- Covers the belt, cable chain and dampers along one side of a granite bed 1650 long.
- Datum: the granite's lower outer edge; x outward, z up, y from the front end.
- Granite: five M6 threads in its underside at x = -60, from y = 65 at 380 pitch.
- End caps, at y = 0 and 1650: their outline runs from z = -26 to 206 and bulges to x = 103 at z = 90. The cover should continue it.
- Bellows: a fabric edge slides along at z = 180 and ends at x = 31. It needs support from below.
- Cable chain, 36 wide, lies at x = 22, z = -22.5. Its fixed end has M4 threads at y = 958 and 972.
- Moving parts reach x = 85 at z = 74 to 95. From z = 170 up, a leg that travels along y reaches x = 19.5.
- At y = 6 and 1644, supports with M4 threads stand behind the bulge at z = 106.
- People lean on it. 300 a year.

The cover is long, has one section and must match the caps' bulge, so it is one sheet of 1.5 DC01, bent and rolled. Its length of 1649 leaves 0.5 at each cap.

From the inside out, the section does four jobs:
- A foot lies against the granite's underside and takes the five M6 screws.
- A step drops the floor to the chain's level, and the chain's fixed end screws to it.
- The bulge has an outer radius of 188, 2 inside the caps' outline. Being curved, it resists a leaning hand better than a flat wall, with a screw at each end only. It clears the moving parts by about 15.
- At the top the sheet turns down and inward to a ledge at z = 180, where the bellows' edge slides. The ledge ends at x = 23, which leaves 3.5 to the moving leg.

The foot's and floor's holes are cut in the flat. Those in the bulge are drilled after rolling. Powder coat protects the steel.

The part in CadQuery (millimetres):

```python
"""Y housing, drawn where it stands in the machine: the brief's datum is at x = 1080, y = 0, z = 500."""

import math
import cadquery as cq

TABLE_L = 1650
TABLE_T = 200
TABLE_Z = 700
TABLE_UNDER = TABLE_Z - TABLE_T
HOUSING_LEFT, HOUSING_RIGHT, HOUSING_BULGE, HOUSING_LOW, HOUSING_TOP = 878, 1146, 1212, 474, 706
HOUSING_LIP, HOUSING_T, HOUSING_STEP, HOUSING_FOOT = 1112, 1.5, 1032, 1008
BELLOWS_Z = 680
HOUSING_LEDGE = 9
COVER_BLOCK_T = 12
Y_BLOCK_ANGLE = 5
Y_CHAIN_X, Y_CHAIN_FIXED = 1102, 980


def sin(degrees):
    return math.sin(math.radians(degrees))


def cos(degrees):
    return math.cos(math.radians(degrees))


def tan(degrees):
    return math.tan(math.radians(degrees))


def turn_at(before, corner, after):
    """Degrees by which a path turns to the left at a corner."""
    one = math.atan2(corner[1] - before[1], corner[0] - before[0])
    two = math.atan2(after[1] - corner[1], after[0] - corner[0])
    return (math.degrees(two - one) + 180) % 360 - 180


def toward(corner, other, reach):
    """The point at a distance from a corner on the way to another."""
    part = reach / math.dist(corner[:2], other[:2])
    return tuple(a + (b - a) * part for a, b in zip(corner[:2], other[:2]))


def outline(sketch, corners):
    """Lines and tangent arcs through corners (x, y, radius), from a sharp first corner."""
    sketch = sketch.moveTo(*corners[0][:2])
    for before, corner, after in zip(corners, corners[1:], corners[2:] + corners[:1]):
        if corner[2]:
            reach = corner[2] * tan(abs(turn_at(before, corner, after)) / 2)
            sketch = sketch.lineTo(*toward(corner, before, reach))
            sketch = sketch.tangentArcPoint(toward(corner, after, reach), relative=False)
        else:
            sketch = sketch.lineTo(*corner[:2])
    return sketch.close()


def shifted(corners, by, closed=True):
    """The path that runs beside another, to its left."""
    beside = []
    for k, corner in enumerate(corners):
        first, last = not closed and k == 0, not closed and k == len(corners) - 1
        before, after = corners[k - 1], corners[(k + 1) % len(corners)]
        start, end = (corner, after) if first else (before, corner)
        turn = 0 if first or last else turn_at(before, corner, after)
        heading = math.degrees(math.atan2(end[1] - start[1], end[0] - start[0])) + turn / 2
        radius = max(corner[2] - math.copysign(1, turn) * by, 0.5) if corner[2] else 0
        beside.append((corner[0] - by * sin(heading) / cos(turn / 2), corner[1] + by * cos(heading) / cos(turn / 2), radius))
    return beside


def bent(corners, thickness):
    """One face of a bent sheet whose metal lies to the left; a corner's radius is the inner one."""
    middle = [(c[0], c[1], c[2] + thickness * (turn_at(a, c, b) > 0)) for a, c, b in zip(corners, corners[1:], corners[2:])]
    return [corners[0], *middle, corners[-1]]


def folded(corners, thickness):
    """The section of that sheet."""
    face = bent(corners, thickness)
    return face + shifted(face, thickness, closed=False)[::-1]


HOUSING_BOLTS = [(HOUSING_FOOT + 12, TABLE_L / 2 + k * 380) for k in range(-2, 3)]
HOUSING_MIDDLE = (HOUSING_LOW + HOUSING_TOP) / 2
Y_CAP = [(HOUSING_LEFT, HOUSING_LOW, 18), (HOUSING_RIGHT, HOUSING_LOW, 22), (HOUSING_BULGE, HOUSING_MIDDLE, 190), (HOUSING_RIGHT, HOUSING_TOP, 22), (HOUSING_LEFT, HOUSING_TOP, 18)]
SHEET_LINE = shifted(Y_CAP, 2)
Y_HOUSING = [(HOUSING_FOOT, TABLE_UNDER - HOUSING_T, 0), (HOUSING_STEP, TABLE_UNDER - HOUSING_T, 2), (HOUSING_STEP, HOUSING_LOW + 2, 2),
             *[(x, z, r - HOUSING_T) for x, z, r in SHEET_LINE[1:4]], (HOUSING_LIP, HOUSING_TOP - 2, 2), (HOUSING_LIP, BELLOWS_Z, 2), (HOUSING_LIP - HOUSING_LEDGE, BELLOWS_Z, 0)]
Y_CHAIN_FLOOR = [(Y_CHAIN_X, Y_CHAIN_FIXED - back) for back in (8, 22)]
BULGE_R = Y_CAP[2][2] - 2 - HOUSING_T
BULGE_CENTRE_X = shifted(SHEET_LINE, HOUSING_T)[2][0] - BULGE_R / cos(turn_at(*Y_CAP[1:4]) / 2)
Y_BLOCK_SCREWS = [(COVER_BLOCK_T / 2, 0), (TABLE_L - COVER_BLOCK_T / 2, 0)]

# section in (x, z), extruded toward the front
housing = outline(cq.Workplane("XZ", origin=(0, TABLE_L - 0.5, 0)), folded(Y_HOUSING, HOUSING_T)).extrude(TABLE_L - 1)

# bolts up into the table
bolt_holes = (
    cq.Workplane("XY", origin=(0, 0, TABLE_UNDER - HOUSING_T - 1))
    .pushPoints(HOUSING_BOLTS)
    .circle(7.5 / 2)
    .extrude(HOUSING_T + 2)
)

# screws of the chain's fixed end, in the floor
chain_holes = (
    cq.Workplane("XY", origin=(0, 0, HOUSING_LOW + 1))
    .pushPoints(Y_CHAIN_FLOOR)
    .circle(5 / 2)
    .extrude(HOUSING_T + 2)
)

# screws of the cover blocks, square to the bulge
radial = cq.Plane(
    origin=(BULGE_CENTRE_X, 0, HOUSING_MIDDLE),
    xDir=(0, 1, 0),
    normal=(cos(Y_BLOCK_ANGLE), 0, sin(Y_BLOCK_ANGLE)),
)
block_holes = (
    cq.Workplane(radial)
    .workplane(offset=BULGE_R - 1)
    .pushPoints(Y_BLOCK_SCREWS)
    .circle(5 / 2)
    .extrude(HOUSING_T + 2)
)

result = housing.cut(bolt_holes).cut(chain_holes).cut(block_holes)
```
